- Grips and seals an acid supply tube in a coupling's branch.
- Datum: the branch's outer end face.
- Branch: a cone, 11.6 in diameter at the face, narrowing inward at 7.5° per side for 4.3 mm.
- Tube: PFA, 10 mm outside, 8 inside. The fitter cuts a shallow groove round it with a jig that can be set to suit this part.
- Nut: a flat floor with a 10.3 hole, on a 1 mm pitch. It is run on finger-tight, then 1.5 turns further.
- Pull on the tube: 24 N at 0.3 MPa.
- Hydrofluoric and hydrochloric acid, peroxide, 5 to 50 °C; no metal.
- 5,000 a year.

PTFE is soft enough to be closed on to the tube by a plastic nut, and it stands the acids. The piece is small and round, so it is turned from sintered rod in one chucking, without a mould.

The outside matches the branch's 7.5° cone, from 10.9 at the tip to 12.4. Finger-tight, the tip lies 2.7 mm inside the face; 1.5 turns take it to 4.2, still within the cone. That advance closes it by 1.5 × 2 × tan 7.5° = 0.39 mm on diameter. The bore of 10.1 has only 0.1 of play to lose, so the rest is grip.

Friction alone is poor on PFA, so a ridge of 9.7 diameter drops into the tube's groove. Its steep side faces the tube's end and takes the pull.

At 6 mm long the ferrule stands 3.3 proud at first, so the nut never reaches the branch. The tip keeps a 0.4 wall instead of a knife edge.

The part in build123d (millimetres):

```python
"""Ferrule. z runs outward from the tip, which lies 2.7 inside the branch's end face when the nut is finger-tight."""

from math import radians, tan
from build123d import *

TUBE_D = 10
PORT_D = TUBE_D + 0.1
PORT_ANGLE = 7.5
FERRULE_TIP, FERRULE_D, FERRULE_L = 10.9, 12.4, 6
RIDGE_D, RIDGE_Z = 9.7, 3.4  # lies in the groove that the fitter's jig cuts in the tube
RIDGE = [(PORT_D, RIDGE_Z - 0.2), (RIDGE_D, RIDGE_Z), (RIDGE_D, RIDGE_Z + 0.4), (PORT_D, FERRULE_L)]
PORT_TAPER = 2 * tan(radians(PORT_ANGLE))
FERRULE_CONE = (FERRULE_D - FERRULE_TIP) / PORT_TAPER


def outline(*points, plane=Plane.XY):
    with BuildSketch(plane) as sketch:
        with BuildLine():
            Polyline(*points, close=True)
        make_face()
    return sketch.sketch


def half_section(*points):
    """Half of a round piece's section, from (diameter, z) points."""
    return outline(*[(d / 2, z) for d, z in points], plane=Plane.XZ)


with BuildPart() as ferrule:
    revolve(half_section((FERRULE_D, FERRULE_L), (FERRULE_D, FERRULE_CONE), (FERRULE_TIP, 0), (PORT_D, 0), *RIDGE))

result = ferrule.part
```
